A crawler's wheel hub slides on a keyed 15 mm axle, and hub and axle end flush with each other. This part joins them endwise, so that the wheel can neither creep in nor come off. Take the flush face as zero. The axle has an M6 thread in its centre. The hub has three M4 threads, 7 deep, on a 27 circle. Round the hub lies the outer half of a split rim, 2 mm sheet with a 40 bore, from 0 to 2; it needs centring. The wheel may lean on a pipe wall with 120 N sideways. Everything here sits in sewage and gets scraped. We build 600 a year, and crews change wheels on site.

A flat disc does all of it. Three M4 screws tie it to the hub, and one M6 through its middle ties it to the axle, so a crew takes the wheel off with one screw. Because hub and axle are flush, the disc bears on both and sets the wheel's place.

I turn it from 303 stainless, which needs no coating that scraping would remove. It cuts easily, but its sulphur lets it pit sooner in sewage than 304 does, most of all in the joint under the disc; crews should rinse it after a run. A wheel change leaves the disc screwed to the hub and that joint shut, so at each service the three M4 screws must come out for a look under it. The outside is 39.7, so it pilots the rim's 40 bore. At 3 thick it stands 1 above the 2 mm sheet and still centres it fully. The outer edge has a 0.5 chamfer. The holes are plain clearance, 6.6 and 4.5; the key and the axle's fit locate the hub, so the screws need not. The disc itself can shift 0.25 in its M4 holes, and the rim 0.15 on the disc, so the rim's outer half may sit up to 0.4 off centre. At less than one turn a second that does no harm. The 120 N is small for a 3 mm plate held at a radius of 13.5.

The model, in build123d:

```python
"""Hub cap."""

import math
from collections import namedtuple
from build123d import *

UP = (0, 0, 1)
CLEAR = {1.6: 1.8, 2: 2.4, 2.5: 2.9, 3: 3.4, 4: 4.5, 5: 5.5, 6: 6.6}
LEAD = 0.5  # chamfer of the disc's outer edge
RIM_BORE = 40
CAP_T = 3
CAP_PCD = 27
Bore = namedtuple("Bore", "at out d deep kind pitch seat sink", defaults=("drill", 0, None, 0))


def ring_of(pcd, count, first=0):
    return [(pcd / 2 * math.cos(a), pcd / 2 * math.sin(a)) for a in (math.radians(first + 360 * k / count) for k in range(count))]


def bores(holes):
    """Cuts the holes in the part that is being built. A blind thread has two pitches of core hole under it."""
    tools = []
    for h in holes:
        down = Plane(h.at, z_dir=-Vector(h.out))
        steps = [(h.d / 2, h.deep)]
        if h.kind == "tap":
            steps += [((h.d - h.pitch) / 2, h.deep), ((h.d - h.pitch) / 2, h.deep + 2 * h.pitch)]
        if h.kind == "dowel":
            steps += [(h.d / 2 - 0.1, h.deep), (h.d / 2 - 0.1, h.deep + 0.6)]
        mouth = [(h.seat[0] / 2, 0), (h.seat[0] / 2, h.seat[1]), (h.d / 2, h.seat[1])] if h.seat else [(h.sink / 2, 0), (h.d / 2, (h.sink - h.d) / 2)] if h.sink else [(h.d / 2, 0)]
        points = [(0, 0), *mouth, *steps, (0, steps[-1][1])]
        half = Face(Wire.make_polygon([down.from_local_coords((r, 0, z)) for r, z in points]))
        tools.append(Solid.revolve(half, 360, Axis(down.origin, down.z_dir)))
    add(tools, mode=Mode.SUBTRACT)


def corners(points):
    """Diameter and length pairs as radius and length; a third number is a chamfer at that corner."""
    out = []
    for before, p, after in zip([points[-1], *points], points, [*points[1:], points[0]]):
        here = Vector(p[0] / 2, p[1])
        out += [here + (Vector(q[0] / 2, q[1]) - here).normalized() * p[2] for q in (before, after)] if len(p) > 2 else [here]
    return [(v.X, v.Y) for v in out]


def half_section(points):
    """The sketch that is revolved about z."""
    with BuildSketch(Plane.XZ) as sketch:
        with BuildLine():
            Polyline(*corners(points), close=True)
        make_face()
    return sketch.sketch


HUB_CAP_HOLES = [Bore((u, v, CAP_T), UP, CLEAR[4], CAP_T) for u, v in ring_of(CAP_PCD, 3)]

with BuildPart() as cap:
    revolve(half_section([(CLEAR[6], 0), (RIM_BORE - 0.3, 0), (RIM_BORE - 0.3, CAP_T, LEAD), (CLEAR[6], CAP_T)]), Axis.Z)
    bores(HUB_CAP_HOLES)

result = cap.part
```
